- Control flap at the rear of a drone's wing; it steers both pitch and roll.
- Datum: its hinge wire, 2 mm thick, and its own inboard end. The wing leaves room for a length of 752.
- Brackets 3 thick hold the wire at 20, 372 and 728. They are round about the wire, with a radius of 4.
- The wing's trailing edge runs straight, 66 behind the wire.
- The wing's skins end 4.6 ahead of the wire, 7 to 9 above and below it.
- A lever plate 3 thick, driven by the servo, is bonded in at 341.5, from 10 to 30 behind the wire.
- Swing 25° each way; up to 0.9 N m about the wire.
- The flap may warm or cool by 55 K against a carbon wing that hardly grows.
- 120 a year.

Hinge line and trailing edge are parallel, so one constant section serves the whole length. I use a hollow polycarbonate profile, sawn to 748 and slotted on a router.

The nose has a radius of 7.7 about the wire, so its gap to the wing stays constant as the flap swings. Walls are 0.8 and the trailing edge is 1.6 thick. A web holds the wire's 2.3 bore, and a second one stands 32 behind it, just past the lever plate. The lever sits near mid-length, so each half carries about 0.45 N m. Beside the hinge slots only the rear cell stays closed: 450 / (2 × 135 × 0.8) = 2.1 MPa.

Heat matters more. Over the 356 from the middle bracket to the outer one, 55 K move the plastic by about 1.2. So only the middle slot locates the flap, at 4 wide. The outer two are 7 wide and leave 2 each way.

The part in FreeCAD (millimetres):

```python
"""Elevon. Its length lies along Z."""

import math
import FreeCAD as App
import Part
from FreeCAD import Vector

ELEVON_LONG = 748
ELEVON_CHORD = 66
ELEVON_R = 7.7
ELEVON_WALL = 0.8
HINGES = (20, 372, 728)
HINGE_CUT = 6
WIRE = 2
HINGE_SLOTS = (7, 4, 7)  # the middle one, by the horn, locates the elevon; the others float by 2 each way, and 55 K move them by 1.2
HORN_X = 346
HORN_T = 3
HORN_SLOT = (10, 30)
BALL_W = 6
Y, Z = Vector(0, 1, 0), Vector(0, 0, 1)


def web(x, thick):
    return Part.makeBox(thick, 40, ELEVON_LONG, Vector(x - thick / 2, -20, 0))


def patch(xs, zs, r):
    box = Part.makeBox(xs[1] - xs[0], 40, zs[1] - zs[0], Vector(xs[0], -20, zs[0]))
    return box.makeFillet(r, [e for e in box.Edges if e.BoundBox.YLength > 39])


def slot(x, z, length, width):
    r = width / 2
    a = length / 2 - r
    p1, p2 = Vector(x - a, -20, z - r), Vector(x + a, -20, z - r)
    p3, p4 = Vector(x + a, -20, z + r), Vector(x - a, -20, z + r)
    outline = Part.Wire([
        Part.LineSegment(p1, p2).toShape(),
        Part.Arc(p2, Vector(x + a + r, -20, z), p3).toShape(),
        Part.LineSegment(p3, p4).toShape(),
        Part.Arc(p4, Vector(x - a - r, -20, z), p1).toShape(),
    ])
    return Part.Face(outline).extrude(Y * 40)


def elevon_section():
    """As (v, w) about the hinge wire: a round nose, a web round the wire, and two cells behind it."""
    def wedge(r, end, edge):
        lean = math.asin((r - edge) / end)
        low = Vector(r * math.sin(lean), -r * math.cos(lean), 0)
        high = Vector(r * math.sin(lean), r * math.cos(lean), 0)
        tail_low, tail_high = Vector(end, -edge, 0), Vector(end, edge, 0)
        outline = Part.Wire([
            Part.LineSegment(low, tail_low).toShape(),
            Part.LineSegment(tail_low, tail_high).toShape(),
            Part.LineSegment(tail_high, high).toShape(),
            Part.Arc(high, Vector(-r, 0, 0), low).toShape(),
        ])
        return Part.Face(outline).extrude(Z * ELEVON_LONG)

    cells = wedge(ELEVON_R - ELEVON_WALL, ELEVON_CHORD - 8, 0.8)
    cells = cells.cut(web(0, 1.6))
    cells = cells.cut(web(HORN_SLOT[1] + 2, ELEVON_WALL))
    cells = cells.cut(Part.makeCylinder((WIRE + 2.4) / 2, ELEVON_LONG))
    section = wedge(ELEVON_R, ELEVON_CHORD, ELEVON_WALL).cut(cells)
    return section.cut(Part.makeCylinder((WIRE + 0.3) / 2, ELEVON_LONG))


elevon = elevon_section()
for z, wide in zip(HINGES, HINGE_SLOTS):
    elevon = elevon.cut(patch((HINGE_CUT - 30, HINGE_CUT), (z - wide / 2, z + wide / 2), 1.5))
elevon = elevon.cut(slot(sum(HORN_SLOT) / 2, HORN_X - (BALL_W + HORN_T) / 2,
                         HORN_SLOT[1] - HORN_SLOT[0] + HORN_T, HORN_T + 0.2))

result = elevon.removeSplitter()
Part.show(result)
```
